Housing of a robot's swing link. Datum: swing axis, along x; z up the link, y away from the hand; x = 0 is the middle.
- An inner frame fills x = ±26 and carries the loads. A mounting plate lies against x = +28. Its M4 screws pass at y = -9 and 7, z = -15 and 22; leads pass on the axis, 14 mm, through its 17 mm hole.
- Wrist motor outside x = -28 at z = -28: pilot 10 mm, M3 screws at y = -9 and 8, z = -8. A flat plug, 14 x 4.2 mm, passes at y = 10.5, z = -19.5.
- Inside, a crank and bar sweep a radius of 27 mm round the motor's axis. Their set screw, at x = -14.5, is reached from +y.
- The hand, 51 mm wide with its play, folds in from -y above z = 20 and over the top. The ends of its hinge pins, 52 mm across with that play, come in as far as y = -18.5.
- Hinge pins at z = 135 and 170 must be reachable from -x, under a snap-in strip 20 x 90 mm.
- Drips; 10 a year.

The frame takes the loads, so this is a cover with many openings and curved sides. At ten a year that means a print in PA12, painted. The wall is 2 mm, exactly the space between frame and mounting plate, where the screws clamp it.

Inside it is 52 mm wide, so the folding hand's frame keeps 0.5 mm on each side. The ends of its pins would keep none, and they would dip 0.5 mm past an edge at y = -19: so the side walls end at y = -16, 2.5 mm clear of them. The foot swells to a bulb of 31 mm inner radius, 4 mm outside the sweep of crank and bar. Above it the back draws in to a waist and widens again. The side toward the hand is cut away, and the remaining walls end in a level ledge at z = 20, so the print has no feather edge there.

A collar of 16.6 mm lines the plate's hole and keeps the leads off its metal edge. The window over the hinge pins is 17 mm wide, with 1 mm ledges at its ends for the strip's barbs. A 4 mm hole in the back lets a key through to the set screw.

The slot for the motor's plug is 16.4 x 6 mm with round ends, so at the plug's thickness of 4.2 mm it is 14.7 mm long. At 5 mm wide it would be only 13.1 mm long there, and the 14 mm plug would stick. The designers of the frame and the motor's mount are therefore asked for 6 mm too, in the slots in line with it. The bulb drains by a 6 mm hole through its lowest point, at x = y = 0. Without it, drips could stand 26 mm deep, up to the motor's hole.

The model, in CadQuery:

```python
"""Link shell."""

import math
import cadquery as cq

BOTH = (-1, 1)


def polar(radius, angle):
    return radius * math.cos(math.radians(angle)), radius * math.sin(math.radians(angle))


CLEAR = {2: 2.4, 3: 3.4, 4: 4.5, 5: 5.5, 6: 6.6}
FLANGE_T = 4
SHAFT_BORE = 14
SHELL_HALF, SHELL_WALL, SHELL_R, SHELL_BULB, SHELL_BACK, SHELL_WAIST, SHELL_EDGE, SHELL_TOP = 28, 2, 12, 33, 36, 26, -16, 203
SHELL_LEDGE, SHELL_LEDGE_R = 20, 1.5  # the side walls end level at the foot of the open side, with no feather edge
STRIPE_W = 20
STRIPE_FROM = 96
STRIPE_TO = 186
STRIPE_LAP, STRIPE_BARB, STRIPE_BARB_D, STRIPE_LEDGE = 1.5, 0.5, 6, 1
SPINE_SCREWS = [(y, z) for y in (-9, 7) for z in (-15, 22)]
WRIST_MOTOR_Z = -28
COLLAR_SCREWS = [(-9, -8), (8, -8)]
LEAD_SLOT, LEAD_SLOT_W = [(y, WRIST_MOTOR_Z + z) for y, z in (polar(14.5, 18), polar(14.5, 60))], 6  # for the wrist motor's plug of 14 x 4.2, which needs a width of 6
LEAD_BUSH = 17
WRIST_GEAR = dict(d=22, length=34, pilot=10, shaft=5, out=22.5, screw=3, circle=17, count=3)
CRANK_ENDS = (-19.5, 17.5)
CRANK_FORK = (-9.5, 8.5)
CRANK_SET_X = (CRANK_ENDS[0] + CRANK_FORK[0]) / 2


def side(y):
    """Sketches in x and z."""
    return cq.Workplane("XZ", origin=(0, y, 0))


def across(x):
    """Sketches in y and z."""
    return cq.Workplane("YZ", origin=(x, 0, 0))


def pins(plane, points, d, depth):
    return plane.pushPoints(points).circle(d / 2).extrude(depth)


def panel(plane, us, vs, radius, depth):
    """A block with rounded corners."""
    return (
        plane.center((us[0] + us[1]) / 2, (vs[0] + vs[1]) / 2)
        .rect(us[1] - us[0], vs[1] - vs[0])
        .extrude(depth)
        .edges(cq.selectors.ParallelDirSelector(plane.plane.zDir))
        .fillet(radius)
    )


def bar(plane, a, b, width, depth):
    """A round-ended strip from a to b."""
    return (
        plane.center((a[0] + b[0]) / 2, (a[1] + b[1]) / 2)
        .slot2D(math.dist(a, b) + width, width, math.degrees(math.atan2(b[1] - a[1], b[0] - a[0])))
        .extrude(depth)
    )


def link_body(inset):
    """The swing link's outer form, before its side and top are opened: a bulb round the crank on the motor's axis, a waist, a straight back."""
    bulb, top = SHELL_BULB - inset, SHELL_TOP + 40 + inset
    profile = (
        across(inset - SHELL_HALF)
        .moveTo(-bulb, WRIST_MOTOR_Z)
        .threePointArc((0, WRIST_MOTOR_Z - bulb), (bulb, WRIST_MOTOR_Z))
    )
    run = [(bulb, WRIST_MOTOR_Z), (SHELL_WAIST - inset, 42), (SHELL_BACK - inset, 104)]
    for a, b in zip(run, run[1:]):
        middle = ((a[0] + b[0]) / 2, (a[1] + b[1]) / 2)
        profile = profile.tangentArcPoint(middle, relative=False).tangentArcPoint(b, relative=False)
    return (
        profile.lineTo(SHELL_BACK - inset, top)
        .lineTo(-bulb, top)
        .close()
        .extrude(2 * (SHELL_HALF - inset))
        .faces("|X")
        .edges("not >Z")
        .fillet(SHELL_R - inset)
    )


STRIPE_ENDS = [(0, STRIPE_FROM + STRIPE_W / 2), (0, STRIPE_TO - STRIPE_W / 2)]
STRIPE_WINDOW = STRIPE_W - 2 * STRIPE_LAP
STRIPE_BARBS = [(y, z + s * ((STRIPE_WINDOW - STRIPE_BARB_D) / 2 + STRIPE_BARB)) for s, (y, z) in zip(BOTH, STRIPE_ENDS)]

top_opening = (
    across(-40)
    .polyline([
        (-50, SHELL_TOP - 8),
        (SHELL_EDGE - 1, SHELL_TOP - 8),
        (SHELL_EDGE + 6, SHELL_TOP),
        (20, SHELL_TOP),
        (SHELL_BACK + 2, SHELL_TOP + 13),
        (SHELL_BACK + 2, 300),
        (-50, 300),
    ])
    .close()
    .extrude(80)
    .edges(cq.selectors.NearestToPointSelector((0, SHELL_EDGE + 6, SHELL_TOP)))
    .fillet(8)
    .edges(cq.selectors.NearestToPointSelector((0, 20, SHELL_TOP)))
    .fillet(20)
)

shell = (
    link_body(0)
    .cut(link_body(SHELL_WALL))
    .cut(top_opening)
    .cut(panel(side(SHELL_EDGE), (-SHELL_HALF - 1, SHELL_HALF + 1), (12, 300), 20, 30))
    .cut(panel(side(SHELL_EDGE), (-20, 20), (-6, 60), 19, 30))
    .cut(panel(across(-40), (-50, SHELL_EDGE), (SHELL_LEDGE, 60), SHELL_LEDGE_R, 80))
    .cut(panel(side(SHELL_WAIST), (-15, 15), (SHELL_TOP - 6, 300), 8, -20))
    .cut(bar(across(-SHELL_HALF), *STRIPE_ENDS, STRIPE_WINDOW, SHELL_WALL))
    .cut(pins(across(STRIPE_LEDGE - SHELL_HALF), STRIPE_BARBS, STRIPE_BARB_D + 1, SHELL_WALL - STRIPE_LEDGE))
    .cut(bar(across(-SHELL_HALF), *LEAD_SLOT, LEAD_SLOT_W, SHELL_WALL + 1))
    .cut(pins(across(-SHELL_HALF), [(0, WRIST_MOTOR_Z)], WRIST_GEAR["pilot"], SHELL_WALL))
    .cut(pins(side(0), [(CRANK_SET_X, WRIST_MOTOR_Z)], 4, -SHELL_BULB))  # for the crank's set screw
    .cut(pins(cq.Workplane("XY", origin=(0, 0, WRIST_MOTOR_Z)), [(0, 0)], 6, -(SHELL_BULB + 1)))  # drains the bulb
    .cut(pins(across(-SHELL_HALF), COLLAR_SCREWS, CLEAR[3], SHELL_WALL))
    .cut(pins(across(SHELL_HALF), SPINE_SCREWS, CLEAR[4], -SHELL_WALL))
    .union(pins(across(SHELL_HALF), [(0, 0)], LEAD_BUSH - 0.4, FLANGE_T - 0.2))  # lines the link plate's hole for the leads
    .cut(pins(across(SHELL_HALF + FLANGE_T), [(0, 0)], SHAFT_BORE, -(FLANGE_T + SHELL_WALL)))
)

result = shell
```
